The overhead frame of a car wash ships in pieces, and its cross beams must come off the posts on site. We need the end plate for these joints. A 100 × 100 × 4 mm steel tube is welded square to the middle of one face, and a second plate of the same kind meets the other face. Each joint carries 3.5 kN downwards and up to 1 kN m of bending in the vertical plane. The bay is wet with detergent all day, and water must not stay trapped in the tubes. Hand tools have to reach the joint from the side. 1,600 a year.

The joint has to open on site, so the plates are bolted, with four M12 in 13.5 mm holes. I cut them by laser from 12 mm S235 and galvanise them after welding to their tubes.

The plate is 190 mm wide and 120 mm high. The bolts stand beside the tube, 146 mm apart across and 70 mm up and down, where a spanner reaches them. The height leaves 10 mm above and below the tube for the weld.

At 1 kN m the plate pivots on its lower edge, and each upper bolt pulls 4.9 kN. That acts 23 mm outside the tube's wall: 113 N m on half the plate's height, or 79 MPa in 12 mm. The upright slot in the middle, 40 mm wide and 92 mm high, lets zinc run in and out of the tube, and reaches the tube's inner floor, 46 mm below the middle. A round 60 mm hole would end 16 mm above that floor, and water would stand that deep behind the plate. Through the slots the cross beam drains into the short tube on the post, which has a 12 mm hole in its underside.

CAD program (build123d, mm):

```python
"""Flange."""

from build123d import *

HIGH = (Align.CENTER, Align.CENTER, Align.MAX)
SIDES = (-1, 1)
CLEAR = {3: 3.4, 4: 4.5, 5: 5.5, 6: 6.6, 8: 9, 10: 11, 12: 13.5, 16: 18}  # clearance holes


def grid(dx, dy, x=0, y=0):
    """The four corners of a hole pattern."""
    return [(x + i * dx / 2, y + j * dy / 2) for i in SIDES for j in SIDES]


def holes(face, points, d, depth):
    """Cuts holes into a face of the piece that is being built."""
    with Locations(face), Locations(*points):
        Cylinder(d / 2, depth, align=HIGH, mode=Mode.SUBTRACT)


FLANGE_W, FLANGE_H, FLANGE_T, FLANGE_BOLTS = 190, 120, 12, grid(146, 70)

with BuildPart() as flange:
    with BuildSketch():
        RectangleRounded(FLANGE_W, FLANGE_H, 10)
        SlotOverall(92, 40, rotation=90, mode=Mode.SUBTRACT)  # reaches the tube's inner floor, to drain it
    extrude(amount=FLANGE_T)
    holes(Plane.XY.offset(FLANGE_T), FLANGE_BOLTS, CLEAR[12], FLANGE_T)

result = flange.part
```
